A skid-steered robot needs 1,200 of these rims a year. Distances are outboard from the tyre's middle plane. The hub offers a 17 mm hexagon from 23.5 to 32.5, ending in a shoulder, then an M12 stud to 45.5 with a nut whose flange is 22 across. Inside the wheel, a fixed motor housing 55 across reaches the middle plane, and a bearing cap 29 across goes on to 22.5; grit must be kept from its bearing. The tyre's two beads, 4 wide and 94 across inside, lie from 34 to 38 on either side and are glued airtight. The tyre stands on open foam, whose foot reaches 28 on either side, and must keep its shape through heat, cold and air travel. Loads are 92 N on landing, with as much sideways at the tread, and 2.6 N m of stall torque.

At 1,200 a year a mould pays, and glass-filled nylon stands the knocks and the hexagon's pressure. The stall torque puts about 130 N on each flat, a mean of 3 MPa over 8.5 mm of engagement.

The barrel is 1.5 to 3 thick. Its bore narrows from 90.6 to 88 at the web, as draft, and stays well clear of the housing. Slides in the mould form a channel 4 wide and 2 deep for each bead. Its outer lip runs to 46.5, 1 beyond the stud, so that a wall strikes the rim and not the thread.

A 3 mm web seats on the hub's shoulder. Six windows leave six spokes, each backed by a 2.4 mm rib, which gives stiffness without thick spokes. The rib is 80% of the web, where 50 to 60% is usual, so a faint sink line can show on each spoke's outer face; it lies clear of the nut and harms only the looks. A skirt 31 across inside overlaps the bearing cap by 4, as a labyrinth against grit.

Two 2 mm vents through the barrel let the glued tyre breathe, so it neither swells nor collapses.

The model, in build123d:

```python
"""Rim."""

from build123d import *

BEAD_R, BEAD_IN, BEAD_OUT, FLANGE_R, FLANGE_T = 47, 34, 38, 49, 2  # 3.8 inch truck bead
RIM_BORE_R, RIM_GUARD, SPOKES = 45.3, 46.5, 6
RIM_SEAT, RIM_WEB, RIM_BOSS_FOOT, RIM_RIB_FOOT, RIM_SKIRT_R, RIM_SKIRT_FOOT = 32.5, 3, 24, 20, 15.5, 18.5
RIM_WEB_R = RIM_BORE_R - 1.3  # the bore narrows toward the web, as its draft
RIM_VENT_D, RIM_VENT_Z = 2, -30  # between the foam's foot and the inboard bead
HEX_AF = 17
STUD_D = 12
DOWN = (Align.CENTER, Align.CENTER, Align.MAX)
SIDES = (-1, 1)


def facing(point, normal, across=None):
    """A place on a face: z points out of it."""
    return Plane(point, x_dir=across, z_dir=normal).location


def outline(points, mode=Mode.ADD):
    """A polygon in the open sketch, whichever way its points run."""
    turns = sum(a[0] * b[1] - a[1] * b[0] for a, b in zip(points, [*points[1:], points[0]]))
    Polygon(*(points if turns > 0 else points[::-1]), align=None, mode=mode)


def bore(places, d, depth, lead_in=0):
    """Holes that go down from their places."""
    with Locations(*places):
        Cylinder(d / 2, depth, align=DOWN, mode=Mode.SUBTRACT)
        if lead_in:
            Cone(d / 2, d / 2 + lead_in, lead_in, align=DOWN, mode=Mode.SUBTRACT)


def turned(points, mode=Mode.ADD):
    """A body of revolution about z, from (radius, z) points."""
    with BuildSketch(Plane.XZ) as section:
        outline(points)
    revolve(section.sketch, Axis.Z, mode=mode)


def rim_barrel():
    """The outside of the barrel, with a channel for each bead: (radius, z), inboard to outboard."""
    channel = [(BEAD_R - 0.2, BEAD_IN - 1.8), (FLANGE_R, BEAD_IN - 1.6), (FLANGE_R, BEAD_IN - 0.2), (BEAD_R, BEAD_IN), (BEAD_R, BEAD_OUT), (FLANGE_R, BEAD_OUT + 0.2), (FLANGE_R, BEAD_OUT + FLANGE_T)]
    return [*((r, -z) for r, z in reversed(channel)), *channel]


face, lip = RIM_SEAT + RIM_WEB, BEAD_OUT + FLANGE_T
with BuildPart() as rim:
    turned([(RIM_BORE_R, -lip), *rim_barrel(), (BEAD_R - 0.2, lip), (BEAD_R - 0.5, RIM_GUARD), (RIM_BORE_R - 0.3, RIM_GUARD), (RIM_WEB_R, face), (0, face), (0, RIM_SEAT), (RIM_WEB_R, RIM_SEAT)])
    # Two vents let the glued tyre breathe, so that it keeps its size in heat, cold and thin air
    bore([facing((side * BEAD_R, 0, RIM_VENT_Z), (side, 0, 0)) for side in SIDES], RIM_VENT_D, BEAD_R - RIM_WEB_R)
    # Six windows leave six spokes, each with a rib behind it
    with BuildSketch(Plane.XY.offset(face)):
        with PolarLocations(31, SPOKES, 180 / SPOKES):
            outline([(-9, -4.5), (8, -13), (8, 13), (-9, 4.5)])
        fillet(vertices(), 3)
    extrude(amount=-RIM_WEB, taper=2, mode=Mode.SUBTRACT)
    with BuildSketch(Plane.XY.offset(RIM_SEAT)):
        with PolarLocations((RIM_SKIRT_R + RIM_BORE_R + 1) / 2, SPOKES):
            Rectangle(RIM_BORE_R - RIM_SKIRT_R - 1, 2.4)
    extrude(amount=RIM_RIB_FOOT - RIM_SEAT, taper=1)
    # The skirt laps the bearing cap as a dirt labyrinth
    turned([(RIM_SKIRT_R, RIM_SKIRT_FOOT), (RIM_SKIRT_R + 1.7, RIM_SKIRT_FOOT), (RIM_SKIRT_R + 2, RIM_SEAT), (RIM_SKIRT_R - 0.3, RIM_SEAT)])
    with BuildSketch(Plane.XY.offset(RIM_SEAT)):
        RegularPolygon(HEX_AF / 2 + 2.6, 6, major_radius=False)
    extrude(amount=RIM_BOSS_FOOT - RIM_SEAT, taper=1)
    with BuildSketch(Plane.XY.offset(RIM_SEAT)):
        RegularPolygon(HEX_AF / 2 + 0.08, 6, major_radius=False)
    extrude(amount=RIM_BOSS_FOOT - RIM_SEAT, taper=-0.6, mode=Mode.SUBTRACT)
    bore([Pos(0, 0, face)], STUD_D + 0.3, RIM_WEB)

result = rim.part
```
